The robot's cast base is hollow and open underneath, with cable loops lying inside. I need something to close it from below. It must come off for work on the cables, and any condensation has to find its way out.

The casting offers a flat ring, 410 mm inside and 436 outside, 16 mm above the floor. It has four M5 threads, 8 mm deep, on a 423 mm circle at 45° to the robot's forward axis. Foot bosses start 222 mm from the centre, so stay inside them. Nothing rests on the part; it carries only itself. The floor gets wet at washdown. 300 a year.

This is a flat cover with no load, so sheet does it: a disc of DC01 cut by laser and powder coated against the wet floor. No bends are needed, and at 300 a year no tool either.

The disc is 434 mm across. It covers 12 mm of the 13 mm ring all round and stays 5 mm clear of the foot bosses. At 3.04 mm thick it weighs 3.5 kg. Four 5.5 mm holes on the 423 mm circle take M5 screws, which put the load in the middle of the ring.

The underside lies 13 mm above the floor, so a 5 mm screw head still has 8 mm below it. That is too low for a hexagon key: for work on the cables the robot must first be slung from a crane with its arm folded in, then unbolted, lifted off and bolted by its three feet to firm stands, as it can tip over when loose. Only then does the plate come off. An 8 mm hole in the centre lets condensation out.

CAD program (CadQuery, mm):

```python
"""Bottom plate."""

import cadquery as cq

CLEAR = {3: 3.4, 4: 4.5, 5: 5.5, 6: 6.6, 8: 9, 10: 11}
SKIRT_D = 436
SKIRT_BOTTOM = 16
BASE_WALL = 13
THICK_SHEET = 3.04

result = (
    cq.Workplane("XY", origin=(0, 0, SKIRT_BOTTOM))
    .circle((SKIRT_D - 2) / 2)
    .extrude(-THICK_SHEET)
    .faces(">Z")
    .workplane(origin=(0, 0, SKIRT_BOTTOM))
    .polarArray((SKIRT_D - BASE_WALL) / 2, 45, 360, 4)
    .hole(CLEAR[5])
    .faces(">Z")
    .workplane(origin=(0, 0, SKIRT_BOTTOM))
    .hole(8)  # drain
)
```
